A tipping table swings on three hinges, each with two fixed steel plates that carry a pin. A bearing is needed in every plate.

- Plate: 25 mm thick, with a reamed 36 mm hole.
- Pin: 29.92 mm, hardenable steel, fixed to the moving side. Grease comes out of it inside the plate's thickness.
- Moving leaf beside the plate: its face is 4 mm from the plate's outer face in the middle hinge and 9 mm in the outer two. In the middle hinge the leaf may shift sideways by only about 1 mm before it is stopped.
- Load: 12 kN across the pin, at standstill. Movement is slow, 80° to and fro, a few times a day.
- Water and grit around it.
- Six per machine, 120 a year.

Slow swinging under load suits a greased plain bearing, and phosphor bronze runs well on a steel pin and doesn't rust in its seat. Each bush is turned from cast tube, which wastes less metal than solid bar.

The body is 25 mm long, as deep as the plate, and 0.05 mm over the 36 mm hole so that it presses in. The bore is turned 0.05 mm over 30, because pressing closes it to size. The pin then has about 0.08 mm of play for grease.

A flange 46 mm across and 3 mm thick faces the leaf. In the middle hinge it leaves the wanted 1 mm, and the leaf rubs on bronze, not on painted steel. In the outer hinges the same flange leaves 6 mm, so one bush serves all six places. The pressure is 12,000 N / (30 × 27 mm) = 15 MPa. A longer chamfer on the leading end starts the bush straight.

CAD program (build123d, mm):

```python
"""Hinge bush."""

from build123d import *

PRESS = 0.05
PIN_D = 30
KNUCKLE_T = 25
PIN_BUSH_D = 36
PIN_BUSH_FLANGE_D = 46
PIN_BUSH_FLANGE_T = 3


def outline(*corners, on=Plane.XY):
    """A closed sketch through its corners; a third number rounds that corner."""
    with BuildSketch(on) as sketch:
        with BuildLine():
            Polyline(*[c[:2] for c in corners], close=True)
        make_face()
        for x, y, radius in [c for c in corners if len(c) == 3]:
            fillet(sketch.vertices().sort_by_distance((x, y, 0))[0], radius)
    return sketch.sketch


def half(*corners):
    """Half the section of a round piece, as radius and height."""
    return outline(*corners, on=Plane.XZ)


length = KNUCKLE_T

r, bore, flange = (PIN_BUSH_D + PRESS) / 2, (PIN_D + PRESS) / 2, PIN_BUSH_FLANGE_D / 2
with BuildPart() as bush:
    revolve(half((bore + 0.5, -length), (r - 0.5, -length), (r, 1.5 - length), (r, 0), (flange, 0), (flange, PIN_BUSH_FLANGE_T),
                 (bore + 0.5, PIN_BUSH_FLANGE_T), (bore, PIN_BUSH_FLANGE_T - 0.5), (bore, 0.5 - length)), Axis.Z)

result = bush.part
```
